At the nose of a telescopic boom, two parallel plates carry a tilting vacuum head and the cylinder that tilts it. Design one that fits both sides; 40 a year.

Points are (back along the boom, up) from the tilt axis, in mm.
- 35 mm pins at (0, 0) for the head, (165, 0) for the boom's inner tube and (600, -228) for the cylinder.
- The plates stand 90 apart. A socket, 110 high, is welded between them from 85 to 225.
- With the boom in, the plates stop against a tube end at 230, which is 130 high and centred on the boom's axis. From 235 to 260 a collar reaches 90 below that axis. Behind it come three more, from 295 to 320, 355 to 380 and 415 to 440, which reach 105, 120 and 135 below.
- The cylinder pushes with up to 81 kN, shared by both plates. Its other end swings round the tilt axis at a radius of 175, from 40° to 170° below the line back along the boom. With the head fully back, lugs on it that cross one plate's plane reach (56, -53) and (78, -101).
- Also to be screwed on: a valve block, M8 at (80, ±35); a load hook, M12 at (356, -178); a lamp, M10 at (270, -160).

Three pins in one plane, joined by the shortest sound path, make a flat plate. I cut it by laser from 12 mm S355 and weld it to the socket. The pins are only 0.05 smaller than their holes, so these are cut 2 mm small and bored in line through both plates after welding. At the cylinder's pin each plate takes 40 kN, 96 MPa on the hole's wall.

The front is a block about as high as the socket. Its rear edge at 230 is straight and meets the tube end, so the plate itself is the stop. From there an arm runs down and back to the cylinder. Its upper edge starts 92 below the axis and falls away, just under the collars.

The arm is about 111 deep where it leaves the block. The push passes at most 47 mm below its middle there, which gives about 107 MPa with bending and tension together.

At the neck, where the arm hangs from the block, the front edge runs straight from (85, -58) to (170, -195). The neck is thus at least 105 wide and takes about 155 MPa, and the edge clears the head's lugs by 24 mm. An outline closer round the socket, with a corner at (150, -70), would be too weak: at 70 below the axis the neck would be only 80 wide, and the push passes up to 122 mm below it: 40.4 kN x 122 mm / (12 x 80² / 6 mm³) = 385 MPa, over the yield of 355.

All screw holes are tapped in the plate and are the same on both sides, so one part serves left and right. The hook's M12 x 35 screw passes a 24 mm bush and gets 11 mm of thread, just under a full diameter.

The model, in FreeCAD:

```python
"""Adapter plate."""

import math

import FreeCAD as App
import Part
from FreeCAD import Vector

CHEEK_T = 12
MOUTH_Y = -1325 - 60 * 3
TILT_Y = -1735
SOCKET_FROM = 85
SOCKET_PIN_Y = 165
TILT_ANCHOR = (600, -228)
HEAD_VALVE_SCREWS, HOOK_AT, LAMP_AT = [(80, 35), (80, -35)], (356, -178), (270, -160)


def contour(*nodes):
    """Face in the YZ plane: an outline, anticlockwise, through points (u, v) and round eyes (u, v, r)."""
    eyes = [(Vector(0, n[0], n[1]), n[2] if len(n) > 2 else 0) for n in nodes]
    normals = []
    for (p, r), (q, s) in zip(eyes, eyes[1:] + eyes[:1]):
        normals.append(math.atan2((q - p).z, (q - p).y) - math.acos((r - s) / (q - p).Length))
    ends = []
    for k, (p, r) in enumerate(eyes):
        turn = (normals[k] - normals[k - 1]) % math.tau
        ends.append([p + Vector(0, math.cos(a), math.sin(a)) * r for a in (normals[k - 1], normals[k - 1] + turn / 2, normals[k])])
    return face_through(ends)


def face_through(ends):
    edges = []
    for k, (first, middle, last) in enumerate(ends):
        if (last - first).Length > 1e-6:
            edges.append(Part.Arc(first, middle, last).toShape())
        edges.append(Part.LineSegment(last, ends[(k + 1) % len(ends)][0]).toShape())
    return Part.Face(Part.Wire(edges))


def holes(d, *centres):
    """Cylinders to cut round holes through the plate."""
    return [Part.makeCylinder(d / 2, CHEEK_T, Vector(0, u, v), Vector(1, 0, 0)) for u, v in centres]


back = MOUTH_Y - TILT_Y  # the tube end that the plates stop against
outline = contour((0, 0, 48), (70, -44), (SOCKET_FROM, -58), (170, -195), (*TILT_ANCHOR, 42), (440, -146), (back + 20, -98), (back, -92), (back, 62), (60, 62))
plate = outline.extrude(Vector(CHEEK_T, 0, 0))
plate = plate.cut(
    holes(35, (0, 0), (SOCKET_PIN_Y, 0), TILT_ANCHOR)
    + holes(8, *HEAD_VALVE_SCREWS)
    + holes(12, HOOK_AT)
    + holes(10, LAMP_AT)
)

result = plate
Part.show(result)
```
